- Closes the front of a sealed, turning drum and carries it on a fixed pin. Two per robot, 240 a year.
- Datum: the drum's end face; z outwards.
- Drum: 83 mm across, mouth 50 mm, six M3 threads on a 61.5 mm circle. An O-ring of 50 × 2 mm lies in a recess round the mouth.
- Pin: 12 mm, from outside to z = −17.5. On it sit a 12 × 28 × 8 bearing from z = −15.5 and a 12 × 30 × 7 lip seal from z = −7.
- A fixed labyrinth ring faces the cap: 43 mm across down to z = 2, and 56 mm from z = 5.5 outwards.
- Water that passes the lip seal must not reach the motor in the drum.
- The closed drum is leak-tested from this end.
- 220 rpm, 80 N radial, gritty water.

What leaks past the lip seal should end at the bearing, so the hub is blind, with a 2.5 mm floor 1.5 mm behind the pin's tip.

The cap is turned from 6061: hub and spigot first, then the seats of bearing and seal in one chucking, so they run true to each other. The bearing's seat is 0.02 mm under size for a press fit. A 49.94 mm spigot centres the cap in the mouth, and an 82 mm flange, 4 mm thick, covers the O-ring. Six countersunk M3 holes keep its face smooth.

A 44 mm recess takes the labyrinth ring with 0.5 mm round it and 1.5 mm at its ends, a narrow path for grit.

An M4 port in the floor of that recess opens into the drum beside the hub. After the leak test it takes a plug, which then lies behind the ring. The cap is anodised.

CAD program (CadQuery, mm):

```python
"""Front cap. z runs outwards from the middle of the drum, whose end face lies at SHELL_END."""

import cadquery as cq

PRESS = 0.02
BEARINGS = {"6001": (12, 28, 8)}  # bore, outside, width
SHELL_END = 221
CAP_END = 225
SHELL_MOUTH = 50
CAP_D, CAP_SPIGOT, CAP_PCD = 82, SHELL_MOUTH - 0.06, 61.5  # spigot and screws
MAZE_D = 44
MAZE_Z = 221.5
TEST_PORT_R = 19.5
FRONT_BEARING_Z = 205.5
FRONT_SEAL_Z = 214
NOSE_SEAL_D = 30


def sink(d):
    """Countersink for an ISO 10642 head."""
    return 2.24 * d


SPIGOT_Z = SHELL_END - 4


def cap_outside(hub_d, start):
    return [(hub_d - 1, start), (hub_d, start + 0.5), (hub_d, SPIGOT_Z), (CAP_SPIGOT - 1.2, SPIGOT_Z), (CAP_SPIGOT, SPIGOT_Z + 0.6), (CAP_SPIGOT, SHELL_END),
            (CAP_D, SHELL_END), (CAP_D, CAP_END - 0.4), (CAP_D - 0.8, CAP_END)]


def cap_mouth(seal_d, start):
    return [(seal_d, start), (seal_d, MAZE_Z - 0.5), (seal_d + 0.6, MAZE_Z), (MAZE_D, MAZE_Z), (MAZE_D, CAP_END)]


NOSE_SEAT = BEARINGS["6001"][1] - PRESS
outside = cap_outside(34, FRONT_BEARING_Z - 6)  # blind: what passes the nose's seal reaches only the bearing
bore = [(0, FRONT_BEARING_Z - 6), (0, FRONT_BEARING_Z - 3.5), (24, FRONT_BEARING_Z - 3.5), (24, FRONT_BEARING_Z), (NOSE_SEAT, FRONT_BEARING_Z),  # seat of the 6001 bearing
        (NOSE_SEAT, FRONT_SEAL_Z), *cap_mouth(NOSE_SEAL_D, FRONT_SEAL_Z)]

cap = (
    cq.Workplane("XZ")
    .polyline([(d / 2, z) for d, z in [*outside, *reversed(bore)]])
    .close()
    .revolve(360, (0, 0, 0), (0, 1, 0))
)

cap = (
    cap.copyWorkplane(cq.Workplane("XY", origin=(0, 0, CAP_END)))
    .polarArray(CAP_PCD / 2, 0, 360, 6)
    .cskHole(3.4, sink(3), 90)
)

# the finished drum is leak-tested through it
cap = (
    cap.copyWorkplane(cq.Workplane("XY", origin=(0, 0, MAZE_Z)))
    .pushPoints([(0, TEST_PORT_R)])
    .hole(4, MAZE_Z - SPIGOT_Z)
)

result = cap
```
